Design the cover that protects a servo motor's encoder and carries its upright connector. It must keep out dust and water jets at up to 100 °C. Datum: the cover's gasket face, rearward positive, heights from the shaft axis.

- Encoder: 54 mm diameter to 18.6 mm, with two feet that span 71 mm in the first 2 mm, and its plug and wires reaching 26 mm.
- Base: an 82 mm octagon with corners cut by 14.5 mm, 0.8 mm in front of the datum. It has M3 threads at (±16.5, ±28.5), 3 mm dowels at (24.5, 35) and (-24.5, -35) that reach 3.7 mm past the datum, and screw heads 7 mm wide and 4 mm high at (±33, ±29).
- Connector: centred 12.5 mm behind the datum, its gasket seat 61 mm up. The flange is 38 mm square with M3 screws 29.4 mm apart; the barrel is 28 mm across and, with its solder cups, hangs 11.2 mm below the seat.
- In front, a bracket 50 mm high ends 8 mm ahead of the datum.

Stay within 40 mm of length. 6,000 a year.

The connector's square flange reaches 6.5 mm in front of the gasket face, so its pedestal has to overhang the base. Its underside starts 41.8 mm above the axis, 0.8 mm over the base's flat, and its front stops short of the bracket.

At 6,000 a year a die with one slide pays: A380, with the slide coring the pedestal from above. Only the two gasket faces are milled.

The cup is 79 mm across and 32 mm long with a 2.6 mm wall, drafted 1°. Four bosses along its wall carry the long M3 screws from the rear end, where a sealing washer finds a flat seat. They pass the encoder board by only about 2.2 mm, so two dowels in 3.2 mm holes keep the cover clear of it until the screws are in. The dowels engage only over the last 3.7 mm; before that the bosses have to be steered past the board by hand.

The 7 mm flange follows the base's octagon and is notched around the four screw heads.

The model, in FreeCAD:

```python
"""Encoder cover. z runs rearward, with the gasket face at z = 165; y is up from the shaft axis, and x is to the right seen from behind."""

import FreeCAD as App
import Part
from FreeCAD import Vector
from math import radians, sqrt, tan

STOCK = 0.5
DRAFT, CORE_DRAFT, CAST_R, BLEND_R = 1.5, 2.5, 0.8, 0.6
LEAD_IN = 0.5
CLEAR = {2.5: 2.9, 3: 3.4, 4: 4.5, 5: 5.5}
PITCH = {2.5: 0.45, 3: 0.5, 4: 0.7, 5: 0.8, 8: 1.25, 10: 1.5}
COVER_FRONT = 165
COVER_FLANGE_REAR = 172
LENGTH = 197
SQUARE = 100
DOWEL_D = 3
DOWEL_L = 8
OCTAGON, OCTAGON_CUT, OCTAGON_R = 82, 14.5, 2
BASE_SCREW_X = 33
BASE_SCREW_Y = 29
NOTCH_W = 8.6
CUP_D, CUP_WALL, CUP_DRAFT, CUP_EDGE_R = 79, 2.6, 1, 1.5
COVER_SCREW_X, COVER_SCREW_Y, COVER_BOSS_D = 16.5, 28.5, 6.8
COVER_DOWEL_AT, COVER_DOWEL_SUNK = (24.5, 35), 3.5  # two dowels carry the unscrewed cover clear of the encoder
SIGNAL = dict(z=177.5, seat=61, top=83, flange=38, holes=29.4, thread=31.7, barrel=28, pin=1.6, rings=((9.3, 12, 15), (4, 5, 90)))
PEDESTAL_W, PEDESTAL_FRONT, PEDESTAL_FOOT, PEDESTAL_CHIN, PEDESTAL_R = 39.5, 158.3, 31, 41.8, 2.5
COVER_FACE_TOP = PEDESTAL_CHIN - 0.3
WELL_W, WELL_BOSS_R, WELL_LEDGE, PEDESTAL_TAP = 33.5, 3.6, 44.5, 7


def four(x, y):
    return [(x, y), (-x, y), (-x, -y), (x, -y)]


def lean(depth, angle=DRAFT):
    return depth * tan(radians(angle))


BASE_SCREWS = four(BASE_SCREW_X, BASE_SCREW_Y)
COVER_SCREWS = four(COVER_SCREW_X, COVER_SCREW_Y)
COVER_DOWELS = four(*COVER_DOWEL_AT)[::2]
SIGNAL_SCREWS = four(SIGNAL["holes"] / 2, SIGNAL["holes"] / 2)


def line(a, b):
    return Part.LineSegment(a, b).toShape()


def arc(a, b, c):
    return Part.Arc(a, b, c).toShape()


def outline(corners):
    """A closed wire through corners given as (point, rounding)."""
    bends = []
    for i, (p, r) in enumerate(corners):
        if not r:
            bends.append((p, None, p))
            continue
        back = (corners[i - 1][0] - p).normalize()
        ahead = (corners[(i + 1) % len(corners)][0] - p).normalize()
        half = back.getAngle(ahead) / 2
        inward = (back + ahead).normalize()
        reach = r / tan(half)
        middle = p + inward * (sqrt(r ** 2 + reach ** 2) - r)
        bends.append((p + back * reach, middle, p + ahead * reach))
    edges = []
    for i, (start, middle, end) in enumerate(bends):
        edges.append(line(bends[i - 1][2], start))
        if middle is not None:
            edges.append(arc(start, middle, end))
    return Part.Wire(edges)


def quarters(corners):
    """Corners (x, y, rounding) of one quadrant, repeated in all four."""
    return [(c * x - s * y, s * x + c * y, r) for c, s in ((1, 0), (0, 1), (-1, 0), (0, -1)) for x, y, r in corners]


def crosswise(points, half_width):
    """A prism along x with a section of (y, z) points."""
    section = [Vector(-half_width, y, z) for y, z in points]
    return Part.Face(Part.makePolygon(section + section[:1])).extrude(Vector(2 * half_width, 0, 0))


def roots(part, z):
    """The edges along which walls rise from a ledge at z."""
    walls = [face for face in part.Faces if face.BoundBox.ZMax > z + 1]
    ledges = [face for face in part.Faces if abs(face.BoundBox.ZMin - z) < 0.01 and abs(face.BoundBox.ZMax - z) < 0.01]
    return [edge for ledge in ledges for edge in ledge.Edges if any(edge.isSame(other) for wall in walls for other in wall.Edges)]


def on_top(x, y, z, height):
    """A place on a level plane above the axis; its y points forward, along -z."""
    return App.Placement(Vector(x, height, z - y), App.Rotation(Vector(1, 0, 0), -90))


def tapped(d, depth, drilled=None):
    """A blind tapped hole from z = 0 downward, with its drill point."""
    r, drilled = round(d - PITCH[d] + 0.01, 1) / 2, drilled or depth + 2 * PITCH[d]
    points = [(0, 0), (d / 2, 0), (d / 2, -depth), (r, -depth), (r, -drilled), (0, -drilled - r / tan(radians(59))), (0, 0)]
    section = Part.Face(Part.makePolygon([Vector(x, 0, z) for x, z in points]))
    return section.revolve(Vector(0, 0, 0), Vector(0, 0, 1), 360)


def octagon(z, inset):
    """The encoder's outline."""
    half = OCTAGON / 2 - inset
    short = half - OCTAGON_CUT + inset * (2 - sqrt(2))
    r = OCTAGON_R - inset
    return outline([(Vector(x, y, z), rounding) for x, y, rounding in quarters([(half, short, r), (short, half, r)])])


def notch(x, y, dx, dy, z, inset):
    """A notch that clears the head of a base screw, open outward."""
    r = NOTCH_W / 2 + inset
    screw, out = Vector(x, y, z), Vector(dx, dy, 0)
    side = Vector(-dy, dx, 0).normalize() * r
    inner = screw - Vector(dx, dy, 0).normalize() * r
    a, b = screw + side, screw - side
    return Part.Wire([arc(a, inner, b), line(b, b + out * 2), line(b + out * 2, a + out * 2), line(a + out * 2, a)])


def cup_room(d, boss_d, z, inset):
    """The room in the cover, less the four screw bosses that run along its wall."""
    r, boss_r, blend = d / 2 - inset, boss_d / 2 + inset, 1.8 - inset
    off = boss_r + blend
    along = sqrt((r - blend) ** 2 - off ** 2)
    up = Vector(0, 0, z)
    bosses = []
    for x, y in COVER_SCREWS:
        screw = Vector(x, y, 0)
        out = Vector(x, y, 0).normalize()
        side = Vector(-out.y, out.x, 0)
        points = []
        for s in (-1, 1):
            centre = out * along + side * (s * off)
            outward = centre * (1 / (r - blend))
            rim = outward * r
            middle = centre + (outward - side * s).normalize() * blend
            wall = centre - side * (s * blend)
            points.append((rim, middle, wall, screw + side * (s * boss_r)))
        bosses.append((points[0], screw - out * boss_r, points[1]))
    edges = []
    for i, (first, nose, last) in enumerate(bosses):
        before = bosses[i - 1][2][0]
        middle = (before + first[0]).normalize() * r
        edges += [
            arc(before + up, middle + up, first[0] + up),
            arc(first[0] + up, first[1] + up, first[2] + up),
            line(first[2] + up, first[3] + up),
            arc(first[3] + up, nose + up, last[3] + up),
            line(last[3] + up, last[2] + up),
            arc(last[2] + up, last[1] + up, last[0] + up),
        ]
    return Part.Wire(edges)


def less_bosses(height, inset):
    """The well's square outline with a boss in each corner."""
    half = WELL_W / 2 - inset
    arm = SIGNAL["holes"] / 2 - WELL_BOSS_R - inset
    corners = quarters([(half, arm, 2 - inset), (arm, arm, WELL_BOSS_R - 1.5 + inset), (arm, half, 2 - inset)])
    return outline([(Vector(x, height, SIGNAL["z"] + y), r) for x, y, r in corners])


def cover_well():
    """What the slide cores out of the pedestal: room for the receptacle, and the wires' way into the cup."""
    top, foot = SIGNAL["seat"] + STOCK, PEDESTAL_FOOT + 2
    well = Part.makeLoft([less_bosses(top, 0), less_bosses(foot, lean(top - foot, 2))], True, True)
    ledge = crosswise([(0, PEDESTAL_FRONT), (WELL_LEDGE, PEDESTAL_FRONT), (WELL_LEDGE, COVER_FRONT + CUP_WALL), (0, COVER_FRONT + CUP_WALL + lean(WELL_LEDGE, 3))], WELL_W)
    return well.cut(ledge)


def cover_room():
    """What a core of the die leaves hollow: drafted, with a rounded end."""
    face, end = COVER_FRONT - STOCK, LENGTH - CUP_WALL
    d = CUP_D - 2 * CUP_WALL
    core = Part.makeLoft([cup_room(d, COVER_BOSS_D, face, 0), cup_room(d, COVER_BOSS_D, end, lean(end - face, CUP_DRAFT))], True, True)
    return core.makeFillet(CAST_R, [edge for edge in core.Edges if edge.BoundBox.ZMin > end - 0.01])


def cover_casting():
    face, top = COVER_FRONT - STOCK, SIGNAL["seat"] + STOCK
    sections = []
    for height in (PEDESTAL_FOOT, top):
        flare = lean(top - height)
        x, front = PEDESTAL_W / 2 + flare, PEDESTAL_FRONT - flare
        sections.append(outline([(Vector(u, height, z), PEDESTAL_R) for u, z in ((-x, front), (x, front), (x, LENGTH), (-x, LENGTH))]))
    pedestal = Part.makeLoft(sections, True, True)
    # the pedestal's chin clears the encoder base
    pedestal = pedestal.cut(crosswise([(0, face - 10), (PEDESTAL_CHIN + lean(10, CORE_DRAFT), face - 10), (PEDESTAL_CHIN, face), (0, face)], PEDESTAL_W))

    inset = lean(COVER_FLANGE_REAR - face)
    flange = Part.makeLoft([octagon(face, 0), octagon(COVER_FLANGE_REAR, inset)], True, True)
    for (x, y), (dx, dy) in zip(BASE_SCREWS, four(NOTCH_W, NOTCH_W)):
        flange = flange.cut(Part.makeLoft([notch(x, y, dx, dy, face, 0), notch(x, y, dx, dy, COVER_FLANGE_REAR, inset)], True, True))

    cup = Part.Face(outline([
        (Vector(0, 0, face), 0),
        (Vector(CUP_D / 2, 0, face), 0),
        (Vector(CUP_D / 2 - lean(LENGTH - face, CUP_DRAFT), 0, LENGTH), CUP_EDGE_R),
        (Vector(0, 0, LENGTH), 0),
    ])).revolve(Vector(0, 0, 0), Vector(0, 0, 1), 360)

    part = pedestal.fuse(flange).removeSplitter().fuse(cup).removeSplitter()
    part = part.makeFillet(BLEND_R, roots(part, COVER_FLANGE_REAR))
    return part.cut(cover_room()).cut(cover_well())


part = cover_casting()
part = part.cut(Part.makeBox(SQUARE, SQUARE, 2 * STOCK, Vector(-SQUARE / 2, COVER_FACE_TOP - SQUARE, COVER_FRONT - 2 * STOCK)))
part = part.cut(Part.makeBox(SQUARE, SQUARE, SQUARE, Vector(-SQUARE / 2, SIGNAL["seat"], LENGTH - SQUARE / 2)))
for x, y in COVER_SCREWS:
    part = part.cut(Part.makeCylinder(CLEAR[3] / 2, LENGTH - COVER_FRONT, Vector(x, y, COVER_FRONT)))
for x, y in COVER_DOWELS:
    r = DOWEL_D / 2 + 0.1
    part = part.cut(Part.makeCylinder(r, DOWEL_L - COVER_DOWEL_SUNK, Vector(x, y, COVER_FRONT)))
    part = part.cut(Part.makeCone(r + LEAD_IN, r, LEAD_IN, Vector(x, y, COVER_FRONT)))
for x, y in SIGNAL_SCREWS:
    part = part.cut(tapped(3, PEDESTAL_TAP).transformed(on_top(x, y, SIGNAL["z"], SIGNAL["seat"]).toMatrix()))

result = part
Part.show(result)
```
